Webbing 48 mm wide winds onto a winch drum to a radius of about 46 mm, and this part keeps it in on the side away from the gear. It is fixed to a hub tube of 18 mm outside diameter. The opposite flange is 53 mm away, the frame's cheek is 15 mm outside this part's strap-side face, and the frame's floor is 61.5 mm from the hub's axis. A 6 mm pin parallel to the hub, 17 mm from its axis, holds the strap's inner end. If the strap is ever run right out, the pin pushes sideways on its hole with up to 2.2 kN. The drum is used outdoors, and 50,000 are made a year.

The strap's edge leans on a wide, thin disc, so stiffness has to come from shape. I press it from 1.5 mm S355MC and weld it to the hub, then plate it.

At 109 mm across it stands 8.5 mm above the full roll and clears the floor by 7 mm. The rim steps 3.5 mm outward at 45°, which stiffens the edge and leads the strap in. Inside it, a four-armed cross is raised 1.5 mm outward, and a small land round the hub another 1.5 mm, so the disc resists bending in every direction. The rim's bends have a 1.5 mm inner radius, and the walls slope so that the punch releases.

The holes are pierced after forming. The pin's hole is 6.4 mm; 2.2 kN on 6 × 1.5 mm gives 244 MPa. Four 8.5 mm holes and one of 6.5 mm lie on a 28 mm radius.

The model, in CadQuery:

```python
"""Plain flange."""

from math import cos, pi, radians, sin, tan
import cadquery as cq

FLANGE_T, FORM_R = 1.5, 1.5
PLAIN_D = 109
PLAIN_DISH_R = 45.5
PLAIN_DISH = 3.5
PLAIN_TURN = 50
CROSS_R, CROSS_H, NOTCH_R, NOTCH_ANGLE, CROSS_CORNER = 43, 1.5, 22.5, 34, 4
HOLES_R, BIG_HOLE, SMALL_HOLE = 28, 8.5, 6.5
HUB_D = 18
NECK_R = 10
NECK_H = 1.5
ANCHOR_HOLE = 6.4
ANCHOR_R = 17
ANCHOR_TURN = PLAIN_TURN + 225
RUN = 0.1


def polar(r, angle):
    return (r * cos(radians(angle)), r * sin(radians(angle)))


def flange_form(d, dish_r, dish, layer):
    """All that lies under a flange's inner (layer 0) or outer (layer 1) face; the wall slopes at 45 degrees."""
    lift, side = layer * FLANGE_T, 1 if dish > 0 else -1
    foot = (dish_r - side * lift * tan(pi / 8), lift)
    crest = (foot[0] + abs(dish), lift + dish)
    inner, outer = (foot, crest) if (dish > 0) == bool(layer) else (crest, foot)
    section = (
        cq.Sketch()
        .polygon([(0, -10), (d / 2, -10), (d / 2, crest[1]), crest, foot, (0, lift), (0, -10)])
        .vertices(cq.selectors.NearestToPointSelector(inner))
        .fillet(FORM_R)
        .reset()
        .vertices(cq.selectors.NearestToPointSelector(outer))
        .fillet(FORM_R + FLANGE_T)
        .reset()
    )
    return cq.Workplane("XZ").placeSketch(section).revolve(360, (0, 0, 0), (0, 1, 0))


def cross_outline():
    """Four arms with a notch between each two."""
    notch = (
        cq.Workplane("XY")
        .moveTo(*polar(NOTCH_R, -NOTCH_ANGLE / 2))
        .threePointArc((NOTCH_R, 0), polar(NOTCH_R, NOTCH_ANGLE / 2))
        .lineTo(*polar(2 * CROSS_R, NOTCH_ANGLE / 2))
        .lineTo(*polar(2 * CROSS_R, -NOTCH_ANGLE / 2))
        .close()
        .val()
    )
    cross = cq.Sketch().circle(CROSS_R)
    for k in range(4):
        cross = cross.face(notch, angle=90 * k, mode="s")
    return cross.vertices().fillet(CROSS_CORNER).reset()


def plain_form(d, layer):
    lift = layer * FLANGE_T
    # the inner cross starts below the floor, so that its 45 degree sides meet the floor further in
    sink = 0 if layer else FLANGE_T * tan(pi / 8)
    cross = (
        cq.Workplane("XY", origin=(0, 0, lift - sink))
        .placeSketch(cross_outline())
        .extrude(CROSS_H + sink, taper=45)
    )
    neck_r = NECK_R + lift * tan(pi / 8)
    neck = (
        cq.Workplane("XY", origin=(0, 0, lift + CROSS_H))
        .circle(neck_r + NECK_H)
        .extrude(NECK_H, taper=45)
    )
    return flange_form(d, PLAIN_DISH_R, PLAIN_DISH, layer).union(cross).union(neck)


PLAIN_HOLES = [((0, 0), HUB_D + RUN), (polar(ANCHOR_R, PLAIN_TURN - ANCHOR_TURN), ANCHOR_HOLE), (polar(HOLES_R, 0), SMALL_HOLE),
               *[(polar(HOLES_R, 45 + 90 * k), BIG_HOLE) for k in range(4)]]

outer, inner = plain_form(PLAIN_D, 1), plain_form(PLAIN_D + 2, 0)
part = outer.cut(inner)
for centre, hole in PLAIN_HOLES:
    part = part.cut(cq.Workplane("XY").moveTo(*centre).circle(hole / 2).extrude(10, both=True))

result = part
```
